Two locks hold a rotary table's head at any tilt, one on each 100 mm ground steel trunnion. Together they must resist 1.1 kN·m. Each needs one of these jaws, so 80 a year.

Take the trunnion's axis as datum. A blind 25 mm bore runs fore and aft in the supporting casting, its centre line 55.5 mm above that axis, so it cuts into the trunnion's crown. It opens at the rear, 95 mm behind the axis. An M10 × 100 cap screw lies along it and threads into a tapped jaw that fills the bore from 14 to 32 mm ahead of the axis.

Your jaw sits under the screw's head and is pulled forward onto the trunnion. At 30 N·m the pull is 30 / (0.2 × 0.010) = 15 kN. Half a turn back must free the head. The trunnion must not be scored, and nothing may stick out behind. Expect coolant.

The jaw must grip a ground steel journal without marking it, then let go when the screw is eased. I turn it from CuAl10 bar, since bronze will not score the steel, and bore a saddle of 49.98 mm radius into its side. At 24.9 mm diameter it slides in the 25 mm bore.

The front end stops 14 mm behind the axis, so the saddle touches the trunnion from 16° to 31° off its crown. That is a blunt wedge. With friction of 0.12, about 7° at the trunnion and 7° at the bore, anything under 14° could jam.

The rear end is 70 mm behind the axis. The 100 mm screw then reaches 30 mm ahead, nearly through the tapped jaw, and its 10 mm head stays 15 mm inside the casting.

The screw passes through a 10.5 mm hole. Under its 16 mm head the bronze carries 15 kN / 114 mm² = 131 N/mm².

CAD program (OpenSCAD, mm):

```openscad
// Tilt cotter. The origin is on the bore's centre line, straight above the trunnion's axis;
// z runs rearward along the bore, and x points down to that axis.

$fn = 96;

RUN = 0.04;  // running play, off the shaft
CLOSE = [[8, 8.5], [10, 10.5], [12, 12.5]];
JOURNAL_D = 100;
// the jaws grip 16 to 31 degrees off the crown, a blunt wedge
TILT_COTTER_D = 25;
TILT_COTTER_Z = 55.5;
TILT_COTTER_ENDS = [32, 70];
TILT_COTTER_GAP = 14;

// A turned ring or, with no bore, a rod; its outer edges are broken.
module ring(outer, inner, z0, z1, edge = 0.5) {
    r = outer / 2;
    rotate_extrude()
        polygon([
            [inner / 2, z0], [r - edge, z0], [r, z0 + edge],
            [r, z1 - edge], [r - edge, z1], [inner / 2, z1]
        ]);
}

d = TILT_COTTER_D;
bore = lookup(10, CLOSE);
z0 = TILT_COTTER_GAP;
z1 = TILT_COTTER_ENDS[1];
shaft_d = JOURNAL_D;
shaft_at = TILT_COTTER_Z;

difference() {
    ring(d - 0.1, bore, z0, z1);
    translate([shaft_at, 0, 0])
        rotate([90, 0, 0])
            cylinder(h = d, r = (shaft_d - RUN) / 2, center = true, $fn = 360);
}
```
